This cover closes one upright square face of a satellite body and also carries the edges of two triangular covers. Four are needed a year. Datum: the centre of the face's outer plane.

- The face has 232 mm edges.
- Behind it are two deck edges, 2 mm below the outer plane and 96 mm above and below centre. Each has M3 threads at ±78 mm.
- A solar panel of 0.27 kg stands off the same four screws.
- The triangles, 2 mm thick, meet the top and bottom edges and lean back 35.3 degrees. Each has M3 screws 11 mm in from the shared edge, at −60, 0 and 60 mm.
- The triangles go on last, so no one can hold a nut behind them.
- The panel's lead enters at the centre, through a grommet for a 12 mm hole.
- 10 g at launch.

Two millimetres of room in front of the decks sets the sheet thickness, and 5052-H32 takes the bends at a 2 mm inside radius. The blank is laser-cut and both lips are bent by 35.3 degrees, so each lies flat under its triangle and the outer faces stay flush.

The lips are 21 mm wide. They taper from 216 to 150 mm, because three lips meet under every triangle and square ends would collide at its corners.

Each lip has three 4.25 mm holes for M3 clinch nuts, which give threads that need no hand behind them. The holes are drilled after bending, in a jig, so errors of the bend do not move them. Their centres stay about 8 mm from the free edge, clear of the nuts' 6.3 mm bodies. The nuts' shanks measure up to 4.22 mm, so a 4.2 mm hole would be up to 0.02 mm too small to let them in. The tolerance on the 4.25 mm is therefore +0.08 and −0.

The panel's 26 N at 10 g goes through its four screws straight into the decks. The sheet itself carries little.

The part in CadQuery (millimetres):

```python
"""Corner skin. Its outer face lies on z = 0, and x runs up the face, so the lips are at its top and bottom."""

from math import atan, cos, degrees, radians, sin, sqrt, tan
import cadquery as cq

HALF = 280
SKIN = 2
EDGE = 2 * HALF / (1 + sqrt(2))
LIP_ANGLE = degrees(atan(1 / sqrt(2)))
FACE_SIDE = 230
BEND_R = 2
LIP_WIDTH, LIP_ROOT, LIP_TIP = 21, 216, 150
TRIANGLE_SCREW_IN = 11
TRIANGLE_SCREW_PITCH = 60
GROMMET = (12, 8, 15, 1.5)
RIB_OFFSET = 96
PANEL_SCREW_V = 78
CLEARANCE = {2: 2.4, 3: 3.4, 4: 4.5, 5: 5.5, 6: 6.6}
CLINCH = {3: (4.25, 6.3, 1.5), 5: (6.4, 8.7, 2)}  # self-clinching nut: its hole (+0.08, -0), body, height

THREE_SCREWS = (-TRIANGLE_SCREW_PITCH, TRIANGLE_SCREW_PITCH, 0)

setback = (BEND_R + SKIN) * tan(radians(LIP_ANGLE / 2))
flat = EDGE / 2 - SKIN / sin(radians(LIP_ANGLE)) - setback


def bend_point(radius, angle):
    """A point of the bend in the XZ plane, at an angle from the bend's start."""
    return flat + radius * sin(radians(angle)), radius * cos(radians(angle)) - BEND_R - SKIN


face = (
    cq.Workplane("XY")
    .rect(2 * flat, FACE_SIDE)
    .extrude(-SKIN)
    .rarray(2 * RIB_OFFSET, 2 * PANEL_SCREW_V, 2, 2)
    .hole(CLEARANCE[3])
    .pushPoints([(0, 0)])
    .hole(GROMMET[0])
)

bend = (
    cq.Workplane("XZ")
    .moveTo(flat, 0)
    .threePointArc(bend_point(BEND_R + SKIN, LIP_ANGLE / 2), bend_point(BEND_R + SKIN, LIP_ANGLE))
    .lineTo(*bend_point(BEND_R, LIP_ANGLE))
    .threePointArc(bend_point(BEND_R, LIP_ANGLE / 2), (flat, -SKIN))
    .close()
    .extrude(LIP_ROOT / 2, both=True)
)

# The lip's outer face, x onward from the end of the bend
root_x, root_z = bend_point(BEND_R + SKIN, LIP_ANGLE)
lip_plane = cq.Plane(
    origin=(root_x, 0, root_z),
    xDir=(cos(radians(LIP_ANGLE)), 0, -sin(radians(LIP_ANGLE))),
    normal=(sin(radians(LIP_ANGLE)), 0, cos(radians(LIP_ANGLE))),
)
screw_x = TRIANGLE_SCREW_IN + SKIN / tan(radians(LIP_ANGLE)) - setback
lip = (
    cq.Workplane(lip_plane)
    .polyline([(0, -LIP_ROOT / 2), (LIP_WIDTH, -LIP_TIP / 2), (LIP_WIDTH, LIP_TIP / 2), (0, LIP_ROOT / 2)])
    .close()
    .pushPoints([(screw_x, v) for v in THREE_SCREWS])
    .circle(CLINCH[3][0] / 2)
    .extrude(-SKIN)
)

folded = bend.union(lip)
skin = face.union(folded).union(folded.mirror("YZ"))

result = skin
```
